Two of these walls, front and rear, hold the 10 mm side cheeks of a small open-bottomed box square to each other. The box rides on the tail of a lifting boom; 40 walls a year, and one design for both ends.

From the middle of the wall's lower edge: the cheeks' outer faces are at ±120.7 mm, with M4 threads at ±115.7 mm, 9 and 90 mm up. A lid closes the box at 104 mm.

When the boom rises, the box sinks over a motor. The motor then stands up to 44 mm above the wall's lower edge and reaches out to 88 mm on one side. A 7 mm cable moves through the same space and must not chafe. Bumps load each wall with about 50 N sideways. Keep it light, as it hangs on a boom.

The wall is really a portal: it ties the cheeks together above and leaves the motor free below. I cut an arch 190 mm wide and 70 mm high. That clears the motor by 7 mm at the side and 26 mm above, less the thickness of an edge trim, which leaves space for the cable. The motor stands off to one side only, but a symmetrical arch lets the same piece serve front and rear.

What remains is a 34 mm deep bridge and two legs, each 25.7 mm wide. Two 4.5 mm holes on each side, 81 mm apart, keep the cheek from tilting. In 1.5 mm 5052-H32 this carries 50 N sideways in its own plane.

The arch's upper corners have 10 mm radii, so that a rubber edge trim can follow them and protect the cable. The wall is laser cut, its edges are broken, and it is powder coated.

The part in build123d (millimetres):

```python
"""Tail wall."""

from build123d import *

CLEAR = {3: 3.4, 4: 4.5, 5: 5.5, 6: 6.6, 8: 9}  # ISO 273 medium
POST_X = 129
BUSH_FLANGE_T = 1
END_PLAY = 0.15
LINK_T = 6
LINK_X = POST_X - BUSH_FLANGE_T - END_PLAY - LINK_T
TAIL_X = LINK_X - BUSH_FLANGE_T - END_PLAY
TAIL_H = 104
TAIL_CHEEK_T = 10
TAIL_WALL_T = 1.5
TAIL_ROWS = (9, 90)
TAIL_ARCH, TAIL_ARCH_R = (190, 70), 10  # clears the slew motor and the supply cable with the boom raised
Y = Vector(0, 1, 0)
BELOW = (Align.CENTER, Align.CENTER, Align.MAX)


def facing(x, y, z, way, x_dir=None):
    """A place whose z axis points that way: out of a hole, or to a screw's head."""
    return Plane((x, y, z), x_dir=x_dir, z_dir=way).location


def drilled(places, d, depth):
    with Locations(*places):
        Cylinder(d / 2, depth, align=BELOW, mode=Mode.SUBTRACT)


def outline(corners, plane=Plane.XY):
    """A face through corners (u, v) or (u, v, radius)."""
    area = sum(a[0] * b[1] - a[1] * b[0] for a, b in zip(corners, corners[1:] + corners[:1]))
    with BuildSketch(plane) as face:
        Polygon(*[c[:2] for c in corners[:: 1 if area > 0 else -1]], align=None)
        for corner in corners:
            if corner[2:] and corner[2]:
                fillet(face.vertices().sort_by_distance(corner[:2])[0], corner[2])
    return face.sketch


TAIL_SCREW_X = TAIL_X - TAIL_CHEEK_T / 2

corners = [(TAIL_X, TAIL_H), (TAIL_X, 0, 2), (TAIL_ARCH[0] / 2, 0, 2), (TAIL_ARCH[0] / 2, TAIL_ARCH[1], TAIL_ARCH_R)]
with BuildPart() as wall:
    extrude(outline(corners + [(-c[0], *c[1:]) for c in corners[::-1]], Plane.XZ), TAIL_WALL_T)
    drilled([facing(s * TAIL_SCREW_X, 0, z, Y) for s in (-1, 1) for z in TAIL_ROWS], CLEAR[4], TAIL_WALL_T)

result = wall.part
```
